On a wafer stage, a micrometer pushes a swinging arm to square the wafer. This part holds the micrometer and limits the swing. Datum: the chuck's vertical axis and its post's foot; x right, y rear.

- Post: a flat at y −22, 19 wide, above a ledge at height 24; two M3 threads at x ±5, height 35.
- Arm: underside at height 44. Its 8 mm pin hangs down to height 29 at y −62 and must stop after 5 mm either way.
- Micrometer: stem 9.5 × 11, axis at height 32, pushing left. At mid travel its spindle stands 10 out of the stem and touches the pin.
- Return spring: 32 inside its hooks at mid travel, from a 2 mm pin in the arm at (−8, −48) to a like pin here.
- Load: 2 N m on the chuck, 32 N at the pin.
- 60 a year.

The pin needs 8 + 10 = 18 mm between two faces, so the part is a fork with an 18 mm slot, and its prongs are the stops. I mill it from 6061-T6 flat bar, 15 thick, between heights 24 and 39. That sets it on the post's ledge and leaves 5 mm under the arm for the spring.

The left prong only stops the pin and is 6 thick: 32 N × 26 mm / 90 mm³ is about 9 MPa. The right one is 16 thick, because the micrometer's 11 mm stem has to end in it with its shoulder at x 25. A cross-tapped M3 clamps the stem from the front. The spring's pin sits in the same prong at x 22, which gives the 32 mm between hooks.

Both fixing screws go in through the open slot. Their heads sink 4 mm into its root, out of the pin's way, and 10 mm of metal remains under them.

The model, in build123d:

```python
"""Theta fork. Holds the theta micrometer in its right prong; the arm's pin stops on both prongs."""

from build123d import *

UP = (0, 0, 1)
DOWN = (0, 0, -1)
RIGHT = (1, 0, 0)
FRONT = (0, -1, 0)
SIDES = (1, -1)  # right, then left
CLEARANCE = {2: 2.4, 2.5: 2.9, 3: 3.4, 4: 4.5, 5: 5.5, 6: 6.6}
COUNTERBORE = {2: 4.2, 2.5: 5, 3: 6, 4: 8, 5: 10}
ROTARY_FLAT = 22
THETA_REACH = 70
THETA_R = 62
THETA_PIN = 8
THETA_TRAVEL = 10
THETA_RISE = 32
FORK_LEFT, FORK_RIGHT, FORK_ROOT, FORK_LOW, FORK_TOP, FORK_BOLT, FORK_BOLT_RISE, FORK_SINK = -15, 25, 36, 24, 39, 5, 35, 4
THETA_SPRING_X, THETA_SPRING_Y = -8, -48  # its pin in the arm
SPRING_PIN = 2
BASE_PIN_X = 17
TABLE_PIN_X = 13
SLIDE_SPRING = (4, 0.5, BASE_PIN_X + TABLE_PIN_X + SPRING_PIN)  # its length inside the hooks, which bear on the pins' far faces
MICROMETER_STEM = 9.5
BRACKET_L = 11


def facing(way, *points):
    """A place at each point, its z along way; on upright faces its y points up."""
    x_dir = RIGHT if way in (UP, DOWN) else Vector(UP).cross(Vector(way))
    return [Plane(point, x_dir, way).location for point in points]


def slab(x0, x1, y0, y1, z0, z1, mode=Mode.ADD):
    with Locations((x0, y0, z0)):
        Box(x1 - x0, y1 - y0, z1 - z0, align=Align.MIN, mode=mode)


def rod(d, z0, z1, mode=Mode.ADD):
    with Locations((0, 0, (z0 + z1) / 2)):
        Cylinder(d / 2, z1 - z0, mode=mode)


def drilled(d, depth, places):
    with Locations(*places):
        rod(d, -depth, 0, Mode.SUBTRACT)


def counterbored(m, depth, sink, places):
    drilled(CLEARANCE[m], depth, places)
    drilled(COUNTERBORE[m], sink, places)


def fork_bolts(y):
    return facing(FRONT, *[(side * FORK_BOLT, y, FORK_BOLT_RISE) for side in SIDES])


FORK_GAP, FORK_PIN_X = THETA_PIN + THETA_TRAVEL, THETA_SPRING_X + SLIDE_SPRING[2] - SPRING_PIN

with BuildPart() as fork:
    slab(FORK_LEFT, FORK_RIGHT, -THETA_REACH, -ROTARY_FLAT, FORK_LOW, FORK_TOP)
    with BuildSketch():
        with Locations((0, -THETA_REACH)):
            SlotOverall(2 * (THETA_REACH - FORK_ROOT), FORK_GAP, rotation=90)
    extrude(amount=FORK_TOP, mode=Mode.SUBTRACT)
    counterbored(3, THETA_REACH, THETA_REACH - FORK_ROOT + FORK_SINK, fork_bolts(-THETA_REACH))
    drilled(MICROMETER_STEM, FORK_RIGHT, facing(RIGHT, (FORK_RIGHT, -THETA_R, THETA_RISE)))
    drilled(3, THETA_REACH - THETA_R, facing(FRONT, (FORK_RIGHT - BRACKET_L / 2, -THETA_REACH, THETA_RISE)))
    drilled(SPRING_PIN, FORK_TOP - FORK_LOW, [Pos(FORK_PIN_X, THETA_SPRING_Y, FORK_TOP)])

result = fork.part
```
